We need the lower connection of a pneumatic right-angle vacuum valve. The valve's disc also closes on it. Each valve has one, and we build 2,000 a year. Heights are from the lower flange face.

- **Line:** ISO 2861 KF50 with its clamp: 75 mm flange, 3 mm rim, 15° back, recess 52.2 x 2.5 mm. Clear bore at least 48 mm.
- **Body wall:** a 304 tube, 76 mm outside and 72 mm inside, ending at 35 mm.
- **Disc:** 64 mm across, moving along the axis. Its metal face must stop at 38.5 mm. An FKM cord on a 55.05 mm circle stands 0.8 mm proud of it and seals there.

The disc presses with up to 1,820 N (air 1,374, spring and bellows 201, gas 247), for 100,000 cycles. The part sees 1e-8 mbar to 1.2 bar absolute and a 150 °C bake. Leakage must stay below 2e-9 mbar l/s.

Port, floor and seat are one piece, so no joint between them can leak. It is turned from 304 hollow bar, which welds like to like with the wall and spares boring out the 50 mm hole.

The floor is 76 mm across and meets the wall's end at 35 mm. The seat is a 62 mm ring standing 3.5 mm above it. This leaves an open channel 5 mm wide beside the wall, so the weld root traps no gas. Welding can pull the seat out of flat, so it is lapped afterwards, and its height keeps the lap off the bead.

After edge breaks the flat runs from 50.6 to 61.4 mm. That gives the cord 2.2 mm of face inside its centre line, and the disc a metal stop outside it.

The floor is 2.5 mm thick. Even with all the load on the cord's circle, 1,820/(π x 72) = 8 N/mm acts on an 8.5 mm arm. That is about 66 MPa, well within 304's yield.

The part in CadQuery (millimetres):

```python
"""Seat port."""

from math import radians, tan
import cadquery as cq

EDGE = 0.3  # usual edge break
KF_D, KF_RIM, KF_TAPER = 75, 3, 15
KF_RECESS_D, KF_RECESS = 52.2, 2.5
BORE, WALL = 50, 2
NECK_D = BORE + 2 * WALL
KF_ROOT = KF_RIM + (KF_D - NECK_D) / 2 * tan(radians(KF_TAPER))
SHELL_D = 76
FLOOR_Z, FLOOR_R, SHELL_Z = 32.5, 1.5, 35
SEAT_Z, SEAT_D = 38.5, 62  # raised seat; the root of the floor weld lies open beside it


def ring(d, z0, z1):
    return cq.Workplane("XY", origin=(0, 0, z0)).circle(d / 2).circle(BORE / 2).extrude(z1 - z0)


def rims(piece, *places):
    """The round edges at each (diameter, z)."""
    return piece.edges("%CIRCLE").filter(
        lambda e: any(abs(2 * e.radius() - d) < 0.01 and abs(e.Center().z - z) < 0.01 for d, z in places)
    )


def kf_stub(length):
    """ISO 2861 KF50 flange, its face at z = 0, with its neck."""
    stub = (
        cq.Workplane("XZ")
        .polyline([
            (BORE / 2, KF_RECESS),
            (KF_RECESS_D / 2, KF_RECESS),
            (KF_RECESS_D / 2, 0),
            (KF_D / 2, 0),
            (KF_D / 2, KF_RIM),
            (NECK_D / 2, KF_ROOT),
            (NECK_D / 2, length),
            (BORE / 2, length),
        ])
        .close()
        .revolve(360, (0, 0, 0), (0, 1, 0))
    )
    return rims(stub, (KF_D, 0), (KF_D, KF_RIM), (KF_RECESS_D, 0), (BORE, KF_RECESS)).chamfer(EDGE)


port = (
    kf_stub(FLOOR_Z)
    .union(ring(SHELL_D, FLOOR_Z, SHELL_Z))
    .union(ring(SEAT_D, SHELL_Z, SEAT_Z))
)
port = rims(port, (SHELL_D, FLOOR_Z)).fillet(FLOOR_R)
port = rims(port, (BORE, SEAT_Z), (SEAT_D, SEAT_Z)).chamfer(EDGE)

result = port
```
